- Joins a probe's stem to its display head, which must turn 170° each way. Levels run down from the seam where the head's 35 mm flange rests.
- Stem: 18 mm outside, 12 mm bore, top at 30 mm. Sensor leads rise through it.
- Head's adapter: 23.94 mm wide down to 17 mm, then 21.94 mm down to 26.5 mm. A 2 mm O-ring sits in its 19 mm groove at 23.5 mm. Four M5 x 8 set screws grip an 18.5 mm groove at 17 mm.
- Stop pin on the adapter: 3 mm, at 14.75 mm radius, reaching down 2.5 mm. At mid-turn it stands 35° anticlockwise of downstream, seen from above.
- A collar on the stem begins at 37.5 mm.
- Loads: 150 N sideways, 168 mm above the seam; 150 N at 97 mm radius, turning the head against its stop.
- Wet, dusty rooms; IP65.
- 3,000 a year.

One turned piece of 304 is socket, bearing and stop. It can be welded to the stem.

- **Socket:** 18.1 mm wide and 5.5 mm deep, with a step that the stem's end meets. The weld runs round the 24 mm lower end. There, 150 N x 0.204 m = 31 N m makes 33 MPa in the ring of 24 by 18.1 mm.
- **Two bores:** the upper one is 24 mm, the lower 22 mm. The O-ring is 23 mm across, so it passes the screw holes untouched. A cone then leads it into the lower bore, where it is squeezed by 25%. The screws lie outside the seal.
- **Wall:** 5.5 mm gives each M5 screw a full diameter of thread, and the screws end below the surface.
- **Stop:** the pin runs in a track 3.2 mm wide and 3 mm deep in the top face. A land about 2 mm thick parts the track's ends. It is joined to the metal below and on both sides, and takes 150 x 97 / 14.75 = 990 N.

The part in OpenSCAD (millimetres):

```openscad
// Neck sleeve.

$fn = 96;
eps = 0.01;

HEX_TURN = 35;
TIP_Z = 68;
TIP_L = 69;
STEM_D = 18;
STEM_WALL = 3;
STEM_L = 392;
SWIVEL_Z = 559;
SLEEVE_D = 35;
SLEEVE_END_D = 24;
SLEEVE_END = -35.5;
SLEEVE_CONE = -27;
JOURNAL_D = 24;
SWIVEL_D = 22;
SWIVEL_L = 26.5;
SET_SCREW_Z = -17;
SET_SCREWS = 4;
STEM_TOP = TIP_Z + TIP_L + STEM_L - SWIVEL_Z;
HEAD_TURN = 170;
STOP_PIN_D = 3;
TRACK_R = (JOURNAL_D + SLEEVE_D) / 4;
TRACK_W = 3.2;
TRACK_DEPTH = 3;
TRACK_ARC = HEAD_TURN - (TRACK_W - STOP_PIN_D) / 2 / TRACK_R * 180 / PI;

// (diameter, z) steps, from the bottom up
SLEEVE_OUT = [
    [SLEEVE_END_D, SLEEVE_END],
    [SLEEVE_END_D, SLEEVE_END + 1.5],
    [SLEEVE_D, SLEEVE_CONE],
    [SLEEVE_D, -0.5],
    [SLEEVE_D - 1, 0]
];
SLEEVE_IN = [
    [STEM_D + 0.1, SLEEVE_END],
    [STEM_D + 0.1, STEM_TOP],
    [STEM_D - 2 * STEM_WALL, STEM_TOP],
    [STEM_D - 2 * STEM_WALL, -SWIVEL_L - 0.5],
    [SWIVEL_D, -SWIVEL_L - 0.5],
    [SWIVEL_D, SET_SCREW_Z - 4.5],
    [JOURNAL_D, SET_SCREW_Z - 2.8],
    [JOURNAL_D, -0.5],
    [JOURNAL_D + 1, 0]
];

// Revolves the wall between two lists of (diameter, z) steps about z.
module turned(outside, inside) {
    rotate_extrude()
        polygon([
            for (s = outside) [s[0] / 2, s[1]],
            for (i = [len(inside) - 1 : -1 : 0]) [inside[i][0] / 2, inside[i][1]]
        ]);
}

function polar(r, a) = [r * cos(a), r * sin(a)];

// Slot of width w with round ends, its centre line an arc from angle a0 to a1.
module slot_arc(r, w, a0, a1) {
    n = $fn;
    caps = $fn / 2;
    polygon([
        for (i = [0 : n]) polar(r + w / 2, a0 + (a1 - a0) * i / n),
        for (i = [1 : caps - 1]) polar(r, a1) + polar(w / 2, a1 + 180 * i / caps),
        for (i = [0 : n]) polar(r - w / 2, a1 + (a0 - a1) * i / n),
        for (i = [1 : caps - 1]) polar(r, a0) + polar(w / 2, a0 + 180 + 180 * i / caps)
    ]);
}

difference() {
    turned(SLEEVE_OUT, SLEEVE_IN);

    for (i = [0 : SET_SCREWS - 1])
        rotate([0, 0, i * 360 / SET_SCREWS])
            translate([SWIVEL_D / 4, 0, SET_SCREW_Z])
                rotate([0, 90, 0])
                    cylinder(d = 5, h = SLEEVE_D - SWIVEL_D / 4);

    // the stop pin's track
    translate([0, 0, -TRACK_DEPTH])
        linear_extrude(TRACK_DEPTH + eps)
            slot_arc(TRACK_R, TRACK_W, HEX_TURN - TRACK_ARC, HEX_TURN + TRACK_ARC);
}
```
